Nine 6 mm balls carry the torque between a sliding spindle and its housing. They need a part that keeps them spaced and in step; it carries none of the torque itself.

Measure along the axis from the middle ball of each line. There are three lines, 120 degrees apart, with balls at −7.5, 0 and +7.5, all on a radius of 15.5. The spindle's stem inside is 29.98 across and the housing's bore outside is 33.

The spindle moves 9 each way and the balls roll half as far. A light spring, 30.3 inside and 32.5 outside, presses on each end of your part with 2 to 4 N. The springs' far seats are at −25 and +25 at rest, and each spring needs at least 8 of length when most compressed. Everything runs in grease, sealed from coolant. We build 1,500 a year.

The gap between stem and bore is only 1.5 wide, so the cage is a thin sleeve: 30.3 inside, 32.7 outside, with a 1.2 wall and about 0.15 free on either side. The ball centres, at 15.5, fall within that wall, so each hole guides its ball close to its widest part.

Holes of 6.2 leave the balls free to turn. At 7.5 pitch, 1.3 of metal stays between neighbours. The length of 24 leaves 1.4 beyond the end holes, and square end faces for the springs. Each spring then has 13 at rest and 8.5 at the end of travel.

The loads are a few newtons, so strength does not decide the material. Brass C360 cuts cleanly and slides well on steel. The cage is turned and bored from thicker tube, parted off, and drilled on a mandrel in a jig, which holds the hole spacing. The outer end edges are chamfered 0.3.

The part in FreeCAD (millimetres):

```python
"""Ball cage, built along z from one end face: the middle balls lie at z = 12."""

import FreeCAD as App
import Part
from FreeCAD import Vector

EDGE = 0.3
STEM_D = 30
BALL_D, ROWS, PER_ROW, BALL_PITCH, BALL_CIRCLE_R = 6, 3, 3, 7.5, 15.5
CAGE_ROOM_D, CAGE_PLAY, CAGE_L, CAGE_HOLE_D = 33, 0.3, 24, 6.2
BALL_STEPS = [(k - (PER_ROW - 1) / 2) * BALL_PITCH for k in range(PER_ROW)]


def tube(outer, bore, length, edge=0):
    part = Part.makeCylinder(outer / 2, length)
    if edge:
        part = part.makeChamfer(edge, [e for e in part.Edges if isinstance(e.Curve, Part.Circle)])
    return part.cut(Part.makeCylinder(bore / 2, length))


cage = tube(CAGE_ROOM_D - CAGE_PLAY, STEM_D + CAGE_PLAY, CAGE_L, EDGE)
holes = []
for z in BALL_STEPS:
    start = Vector(BALL_CIRCLE_R - BALL_D / 2, 0, CAGE_L / 2 + z)
    hole = Part.makeCylinder(CAGE_HOLE_D / 2, BALL_D, start, Vector(1, 0, 0))
    for k in range(ROWS):
        holes.append(hole.rotated(Vector(0, 0, 0), Vector(0, 0, 1), k * 360 / ROWS))
cage = cage.cut(holes)

result = cage
Part.show(result)
```
